- Front end of a robot's welded aluminium forearm; it carries the wrist's first reducer.
- Datum z = 0: end of the forearm tube, 115 mm outside, 10 mm wall.
- Reducer: flange 115 mm, pilot 90 × 27 deep, eight M4 screws on 102. It sits on a 1 to 3 mm shim, whose rear face is at z = 110.
- In front of it turns a ring of 116 mm, from z = 130. The wrist's 140 mm skirt starts at z = 139. Both places are for a 2 mm shim and shift with it.
- A bearing holder of 82 mm must pass through from the front before the reducer is fitted.
- The reducer must line up with the tube's far end.
- Bending about 100 N m, twist 98 N m peak.
- A 5 mm gauge pin locates the forearm against the wrist at the rim.
- One per robot.

All interfaces are round and on one axis, so it is turned, in 6061-T6, which welds to the tube. A 94.8 mm spigot enters the tube by 40 mm and backs a full-penetration weld; the 12 mm groove beside it is filled and dressed flush.

From there the outside flares from 117 to 144 mm and ends at z = 137. With a 1 mm shim the wrist's skirt comes back to z = 138, and would rub on a rim that is 1 mm longer; this one leaves it 1 to 3 mm, depending on the shim. The bore is 84 mm, so the 82 mm holder passes with 1 mm all round. The reducer gets a 90 mm seat, 28 mm deep, and eight M4 threads. In front, a 120 mm mouth leaves the turning ring 2 mm of air and covers the flange.

Welding would spoil a finished seat. The part is therefore turned with stock there, and faced, bored and drilled on the welded forearm. At 100 N m the tube section beside the weld sees 1.3 MPa, so the softened zone doesn't matter. The gauge hole is in the rim, 8 mm deep.

The model, in CadQuery:

```python
"""Forearm end. z runs forward along the forearm; the tube's end, the brief's z = 0, lies at 1435 here."""

import math
import cadquery as cq

ROLL_ZERO = 180  # how far wrist housing and tool flange stand turned on their seats when J4 and J6 read zero
LEAD = 0.5  # lead-in chamfer
EASY = 0.2  # play on the diameter of a welded spigot, a sleeve or a rod
SHIM_T = 2  # shims are picked from 1 to 3 mm at assembly
PITCH = {4: 0.7}  # ISO 261

ZERO_D, ZERO_DEPTH = 5, 8

# the J4 reducer
PILOT, PILOT_DEPTH, OUT_Z = 90, 27, 21
SCREW, SCREW_COUNT, SCREW_PCD, SCREW_FIRST = 4, 8, 102, 22.5
TAP_DEPTH = 10

TUBE_Z = (545, 1435)
FLARE_END = 1573  # 1 mm behind the wrist's skirt on a 2 mm shim; the reducer's seat and the gauge hole are placed from here
RIM_END = FLARE_END - 1  # the skirt clears the rim by 1 mm on the thinnest shim too
RIM_D = 144
FORE_D, FORE_WALL = 115, 10
FORE_SPIGOT, SPIGOT_L, WELD_GROOVE = FORE_D - 2 * FORE_WALL - EASY, 40, 12  # the spigots back full-penetration welds, which fill the grooves and are dressed flush
J4_OUT = FLARE_END - 5
J4_SEAT = J4_OUT - OUT_Z
END_BORE, END_MOUTH, END_SEAT = 84, 120, (PILOT, PILOT_DEPTH + 1)
J4_ZERO_AT = -22.5

start = TUBE_Z[1] - SPIGOT_L
seat = J4_SEAT - SHIM_T
pilot_end = seat - END_SEAT[1]

# (diameter, z) along the outside and along the bore, with a lead-in chamfer on each square outer corner
outer = [
    (FORE_SPIGOT - 2 * LEAD, start),
    (FORE_SPIGOT, start + LEAD),
    (FORE_SPIGOT, TUBE_Z[1]),
    (FORE_D + 2, TUBE_Z[1] + WELD_GROOVE),
    (FORE_D + 2, 1455),
    (RIM_D, 1530),
    (RIM_D, RIM_END - LEAD),
    (RIM_D - 2 * LEAD, RIM_END),
]
inner = [
    (END_BORE + 2 * LEAD, start),
    (END_BORE, start + LEAD),
    (END_BORE, pilot_end - LEAD),
    (END_BORE + 2 * LEAD, pilot_end),
    (END_SEAT[0], pilot_end),
    (END_SEAT[0], seat - LEAD),
    (END_SEAT[0] + 2 * LEAD, seat),
    (END_MOUTH, seat),
    (END_MOUTH, RIM_END - LEAD),
    (END_MOUTH + 2 * LEAD, RIM_END),
]

piece = (
    cq.Workplane("XZ")
    .polyline([(d / 2, z) for d, z in outer + inner[::-1]])
    .close()
    .revolve(360, (0, 0, 0), (0, 1, 0))
)

# tapped holes for the reducer's screws; the drill goes three pitches past the thread
screw_spots = cq.Workplane("XY", origin=(0, 0, seat)).polarArray(SCREW_PCD / 2, SCREW_FIRST, 360, SCREW_COUNT)
threads = screw_spots.circle(SCREW / 2).extrude(-TAP_DEPTH)
drilled = screw_spots.circle((SCREW - PITCH[SCREW]) / 2).extrude(-TAP_DEPTH - 3 * PITCH[SCREW])
piece = piece.cut(threads).cut(drilled)

# Each joint has one in either link. A two-pin gauge enters both only at the joint's zero, where the encoder is mastered.
angle = math.radians(J4_ZERO_AT + ROLL_ZERO)
outward = cq.Vector(math.cos(angle), math.sin(angle), 0)
zero_face = cq.Plane(
    origin=outward * (RIM_D / 2) + cq.Vector(0, 0, FLARE_END - 10),
    xDir=(0, 0, 1),
    normal=outward,
)
zero_hole = cq.Workplane(zero_face).workplane(offset=0.5).circle(ZERO_D / 2).extrude(-ZERO_DEPTH - 0.5)

result = piece.cut(zero_hole)
```
